Fastest plastic gear of a model-car servo: it takes the motor's speed down to about 4,150 rpm at 4.8 V. Datum: underside on the axis, z up; mm.
- Runs on a fixed, ground 1.2 pin, on a pad 3.4 across at z -0.05.
- Lies in a well 12.2 across.
- Driven at 38:9 by a brass pinion: 9 teeth, module 0.3, 20°, tip 3.55, centres 7.1, z -0.25 to 0.95.
- Drives at 10:47 an acetal wheel: module 0.25, 25°, tip 12.04, same centres, z 1.25 to 2.85, lowered in afterwards.
- Another gear, turning more slowly on the same pin, rests on top at z 3.25.
- The motor is weak: the first mesh must never bind, although centres may close by 0.065.
- 8.5 N mm in a stall; damp air up to 60 °C.
- Yearly need: 100,000.

Low drag matters more than strength here: 8.5 N mm puts only 8.5 / 5.7 = 1.5 N on the wheel's teeth. A 0.8 mm face is enough, and it leaves 0.45 mm under the acetal wheel. The gear is unfilled PBT, which runs well with both brass and acetal; nylon does too, but swells too much here.

The 38-tooth wheel is 11.78 mm across the tips, with roots at 10.44 mm and a profile shift of -0.58. With the usual clearance of a quarter of the module it would be 11.84 mm across, with 0.075 mm of room over the tips. A nylon wheel of that size would bind. Nylon swells in damp air, and 0.5% would add 0.03 mm to the radius. With the centres closed, that takes 0.065 + 0.03 = 0.095 mm, which is 0.02 mm too much, and nylon 6 can swell by more than 0.5%.

PBT hardly swells, but it does grow with heat: closed centres and 40 °C of warming take about 0.065 + 0.024 = 0.089 mm, still 0.014 mm more than the larger wheel has. So the wheel's teeth lie 0.03 mm deeper, while the brass pinion keeps its roots at 2.21 mm. That gives 0.105 mm over the tips and about 0.09 mm of backlash, of which the same extreme takes about 0.07 mm, so the mesh stays free. That extreme still needs testing.

The ten-tooth pinion has a root circle of 2.03 mm. With a 1.23 mm bore, 0.4 mm of wall remains. Its top tapers to a plain ring 2 mm across, on which the next gear rests without touching tooth ends. The taper also guides the acetal wheel into mesh. The gate dimples lie outside the pad.

CAD program (build123d, mm):

```python
"""First gear."""

from collections import namedtuple
from math import acos, cos, hypot, pi, radians, sin, tan
from build123d import *

DRAFT = 0.5
SLOPE = tan(radians(DRAFT))
ROOM = 0.1
LEAD_IN = 0.3
PIN_PLAY = 0.03
MIDDLE_X, MOTOR_X = 0.7, -6.4
Teeth, Mesh = namedtuple("Teeth", "count shift tip_d"), namedtuple("Mesh", "module pressure_angle backlash centres pinion wheel")
# The wheel is unfilled PBT. Its teeth lie deeper than usual, so that it stays free when it warms and the centres close.
WHEEL_DEEPER = 0.03
MESH_1 = Mesh(0.3, 20, 0.16, MIDDLE_X - MOTOR_X, Teeth(9, 0.55, 3.55), Teeth(38, -0.58, 11.78))
MESH_2 = Mesh(0.25, 25, 0.16, MIDDLE_X - MOTOR_X, Teeth(10, 0.4, 3.14), Teeth(47, -0.5, 12.04))
FIRST_FACE = 0.8
FIRST_H = 3.2
TOOTH_CHAMFER = 0.25  # on the ends that slide into mesh
GATE_DIMPLE_D, GATE_DIMPLE_DEPTH = 1.2, 0.15  # a ring of three under each wheel sinks the gates' stubs, clear of the thrust faces
FIRST_GATES_R = 2.5
MIDDLE_PIN_D = 1.2


def side_view(*corners):
    """An outline in the XZ plane from corners (x, z) or (x, z, radius)."""
    with BuildSketch(Plane.XZ) as view:
        with BuildLine():
            Polyline(*[c[:2] for c in corners], close=True)
        make_face()
        for x, z, radius in (c for c in corners if len(c) == 3):
            fillet(view.vertices().sort_by_distance((x, z, 0))[0], radius)
    return view.sketch


def turned(*corners):
    """A solid of revolution about Z from corners (r, z) or (r, z, radius)."""
    with BuildPart() as solid:
        revolve(side_view(*corners), Axis.Z)
    return solid.part


def peg(d, tip, root):
    """A drafted round boss or core pin, d across at its tip."""
    return turned((0, tip), (d / 2, tip), (d / 2 + abs(root - tip) * SLOPE, root), (0, root))


def bore(d, mouth, end, lead_in=LEAD_IN):
    """A straight hole from its chamfered mouth to its end."""
    way = 1 if end > mouth else -1
    return turned((0, mouth), (d / 2 + lead_in, mouth), (d / 2, mouth + way * lead_in), (d / 2, end), (0, end))


def root_d(mesh, mate):
    """Root diameter of the gear that runs with mate, whose tips it clears by a quarter of the module."""
    return 2 * mesh.centres - mate.tip_d - mesh.module / 2


def involute(mesh, teeth, mate, first, deeper=0.0):
    """Outline of an involute spur gear with fully rounded roots, deeper than root_d's if asked; its first tooth points along the angle first."""
    count, module = teeth.count, mesh.module
    angle, pitch_r = radians(mesh.pressure_angle), module * count / 2
    base_r = pitch_r * cos(angle)
    tip_r, root_r = teeth.tip_d / 2, root_d(mesh, mate) / 2 - deeper
    thickness = module * (pi / 2 + 2 * teeth.shift * tan(angle) - mesh.backlash / 2)

    def roll(r):
        return acos(min(base_r / r, 1))

    def half_tooth(r):
        return thickness / (2 * pitch_r) + tan(angle) - angle - tan(roll(r)) + roll(r)

    def point(r, tooth, side):
        turn = radians(first) + 2 * pi * tooth / count + side * half_tooth(r)
        return r * cos(turn), r * sin(turn)

    # each gap ends in one arc that is tangent to both flanks
    foot_r = root_r
    for _ in range(6):
        half_gap = pi / count - half_tooth(foot_r)
        across = foot_r * sin(half_gap)
        foot_r = hypot(root_r + across * tan(pi / 4 - (half_gap + roll(foot_r)) / 2), across)
    start_r = max(base_r, foot_r)
    radii = [start_r + (tip_r - start_r) * (k / 4) ** 1.5 for k in range(5)]

    with BuildSketch() as outline:
        with BuildLine():
            for k in range(count):
                for side in (-1, 1):
                    Spline(*[point(r, k, side) for r in radii])
                    if foot_r < start_r:
                        Line(point(foot_r, k, side), point(start_r, k, side))
                ThreePointArc(point(tip_r, k, -1), point(tip_r, k, 0), point(tip_r, k, 1))
                ThreePointArc(point(foot_r, k, 1), point(root_r, k + 0.5, 0), point(foot_r, k + 1, -1))
        make_face()
    return outline.sketch


def wheel(mesh, toward_pinion=180):
    return involute(mesh, mesh.wheel, mesh.pinion, first=toward_pinion, deeper=WHEEL_DEEPER)


def pinion(mesh):
    return involute(mesh, mesh.pinion, mesh.wheel, first=180 / mesh.pinion.count)


def gate_dimples(ring_r):
    """The three dimples in a wheel's underside."""
    with BuildPart() as dimples:
        with PolarLocations(ring_r, 3):
            add(peg(GATE_DIMPLE_D, GATE_DIMPLE_DEPTH, 0))
    return dimples.part


# Wheel for the motor pinion, and a long pinion that ends in a plain thrust ring for the gear that rests on top
ring_r, tip_r = root_d(MESH_2, MESH_2.wheel) / 2 - 0.02, MESH_2.pinion.tip_d / 2
with BuildPart() as gear:
    extrude(pinion(MESH_2), amount=FIRST_H)
    add(turned((ring_r, FIRST_H), (tip_r + ROOM, FIRST_H - TOOTH_CHAMFER), (tip_r + ROOM, FIRST_H)), mode=Mode.SUBTRACT)
    extrude(wheel(MESH_1), amount=FIRST_FACE)
    add(gate_dimples(FIRST_GATES_R), mode=Mode.SUBTRACT)
    add(bore(MIDDLE_PIN_D + PIN_PLAY, 0, FIRST_H), mode=Mode.SUBTRACT)

result = gear.part
```
